- Closes the terminal box on top of an electric motor; it must need a tool to open.
- Datum: centre of the box's upper rim.
- The rim measures 101 x 101 mm with 5.5 mm corners. It has four M4 tapped holes, 10 mm deep, at x and y = ±45 mm.
- A soft foam gasket, 3 mm thick when free, lies on the rim inside the screws. It seals best at 2 mm and is ruined if crushed flat.
- Room: 112 x 112 mm, and 15 mm above the rim including screw heads.
- Hosed down and knocked in use. The gasket's edge should not face the water jet.
- Make 5,000 a year.

The gasket must stop at 2 mm whatever the fitter does with the spanner. Four round stops, 8 mm across and 2 mm high, are cast under the lid around the screw holes. They meet the box rim metal to metal, so the screws can be pulled tight without crushing the foam.

A skirt 2.2 mm deep runs round the edge. It covers the 2 mm gap and overlaps the rim by 0.2 mm, so a jet from the side cannot strike the foam directly. The lid is 105 mm square there and has at least 0.4 mm of play to the box on each side.

Stops, skirt and holes come out of one die in A380, which suits 5,000 a year better than milling. The plate is 2.5 mm thick, and all upright faces have draft. Paint follows.

The model, in CadQuery:

```python
"""Lid. Z points up; z = 0 is the plate's underside, 2 mm above the box's rim."""

import cadquery as cq

BREAK = 0.5  # the pocket's floor is this much wider than the rim on each side; also the fillet round that floor
CLEAR = {2.5: 2.9, 4: 4.5, 5: 5.5, 6: 6.6, 12: 13.5}
SPONGE_GAP = 2


def corners(x, y):
    return [(-x, -y), (x, -y), (x, y), (-x, y)]


CORNER_R = 5.5
BOX_W = 101
LID_W = 105
LID_T = 2.5
LID_SKIRT = 2.2
LID_STOP_R = 4
LID_SCREWS = corners(BOX_W / 2 - CORNER_R, BOX_W / 2 - CORNER_R)

outline = cq.Sketch().rect(LID_W, LID_W).vertices().fillet(CORNER_R + 1)
lid = (
    cq.Workplane("XY", origin=(0, 0, -LID_SKIRT))
    .placeSketch(outline)
    .extrude(LID_SKIRT + LID_T, taper=2)
    .faces(">Z")
    .edges()
    .fillet(1)
)

recess = (
    cq.Sketch()
    .rect(BOX_W + 2 * BREAK, BOX_W + 2 * BREAK)
    .vertices()
    .fillet(CORNER_R)
)
pocket = (
    cq.Workplane("YX")
    .placeSketch(recess)
    .extrude(LID_SKIRT, taper=-5)
    .faces(">Z")
    .edges()
    .fillet(BREAK)
)

stop = cq.Solid.makeCone(
    LID_STOP_R - 0.2, LID_STOP_R, SPONGE_GAP, pnt=cq.Vector(0, 0, -SPONGE_GAP)
)
stops = cq.Workplane("XY").pushPoints(LID_SCREWS).eachpoint(lambda loc: stop.moved(loc))

hole = cq.Solid.makeCone(
    CLEAR[4] / 2 + 0.25,
    CLEAR[4] / 2,
    LID_T + SPONGE_GAP,
    pnt=cq.Vector(0, 0, -SPONGE_GAP),
)
holes = cq.Workplane("XY").pushPoints(LID_SCREWS).eachpoint(lambda loc: hole.moved(loc))

result = lid.cut(pocket).union(stops).cut(holes)
```
